- A hinge pin is needed for the rear end of a large air cylinder. Pulling it out must free the cylinder for service.
- Measured from the pin's middle, to both sides:
  - two plain composite bushes in a fixed eye, 20 mm bore, from 4.5 to 29.5 mm;
  - the lugs of the cylinder's aluminium flange, reamed to 20 mm, from 30 to 55 mm;
  - a loose shim ring, 1 mm thick, outside each lug.
- The pin must stay in place endways with little play.
- Load across the pin: 4.7 kN when the cylinder pushes (0.6 MPa x 7,854 mm²), 4.5 kN when it pulls.
- The cylinder tilts by 20° and back, 450 times an hour, two shifts.
- The bushes run without oil, in a room at 5 to 40 °C, so the surface must stay smooth and free of rust.
- Yearly need: 40.

The bores fix the thickness, so bending has to be checked. Half the load, 2,356 N, acts at the middle of a bush, 25.5 mm from the middle of its lug. That gives 60 N·m, and on a section modulus of 780 mm³ a stress of 77 MPa. Stainless steel 303 yields at about 240 MPa.

The pin is 19.95 mm thick, 0.05 mm under its bores, so it slides in and out by hand. It is plain bar without a head: the turning stock needn't be thicker than the pin, and it can be drawn to either side.

A circlip at each end keeps it in place. The grooves begin 56 mm from the middle, just outside lug and shim, so the weakened sections carry none of the cross load. They are 1.3 mm wide with a 19 mm root. Beyond each groove 2.7 mm of pin remains, and the whole is 120 mm long, with 0.5 mm chamfers to find the bores.

Type 303 turns easily, and its bare surface doesn't rust in the dry bushes.

The part in FreeCAD (millimetres):

```python
"""Eye pin."""

import FreeCAD as App
import Part
from FreeCAD import Vector

RUN = 0.05  # play of a pin or rod in its bore
FOOT_SIDE = 110
EYE_PIN = 20
EYE_PIN_ENDS = (19, 1.3, 4)
PIN_CHAMFER, SHIM = 0.5, 1


def grooved_pin(d, grip, groove, slot, end):
    """A pin along z with a clip groove at each end of its grip."""
    r, half = (d - RUN) / 2, grip / 2
    side = [
        (r, half),
        (groove / 2, half),
        (groove / 2, half + slot),
        (r, half + slot),
        (r, half + end - PIN_CHAMFER),
        (r - PIN_CHAMFER, half + end),
        (0, half + end),
    ]
    outline = side + [(x, -z) for x, z in reversed(side)]
    points = [Vector(x, 0, z) for x, z in outline]
    profile = Part.Face(Part.makePolygon(points + [points[0]]))
    return profile.revolve(Vector(0, 0, 0), Vector(0, 0, 1), 360)


result = grooved_pin(EYE_PIN, FOOT_SIDE + 2 * SHIM, *EYE_PIN_ENDS)
Part.show(result)
```
